- Closes a round recess in the outer side of a robot's cast arm. Twelve reducer bolts and two grease plugs lie inside it.
- Datum: the recess's axis.
- The recess is 164 mm across at its mouth. Round it lies a flat machined seat, 204 mm in diameter.
- Nothing inside the recess reaches the level of the seat.
- The cap keeps die spray and metal dust out of the bolt heads. The grease is sealed elsewhere, so the joint need not be tight.
- It sees no load beyond a knock, and moves with the arm.
- It is taken off for greasing.
- One per robot, 300 a year.

With no load and no pressure to hold, a flat disc does the job. I cut it by laser from 2 mm steel sheet, stiff enough to take a knock over a 164 mm opening.

The disc is 198 mm across. That leaves 3 mm all round inside the 204 mm seat, so a coated edge never binds, and it still overlaps the mouth by 17 mm.

Four M5 button-head screws hold it on a 182 mm circle, close to the middle of the seat's land. Their clearance holes are 5.5 mm. Low heads leave little for spray to build up on, and four screws come out quickly for greasing. There is no gasket, as the cap only has to shed splashes.

The model, in CadQuery:

```python
"""Elbow cap, drawn along z on the recess's axis. The face that lies on the seat is at z = 250, and the screw heads look to +z."""

import cadquery as cq

CLEARANCE = {3: 3.4, 4: 4.5, 5: 5.5, 6: 6.6, 8: 9, 10: 11, 12: 13.5, 16: 17.5}

J3_HUB_BACK = 250
SHEET = 2

result = (
    cq.Workplane("XY", origin=(0, 0, J3_HUB_BACK))
    .circle(99)
    .polarArray(182 / 2, 45, 360, 4)
    .circle(CLEARANCE[5] / 2)
    .extrude(SHEET)
)
```
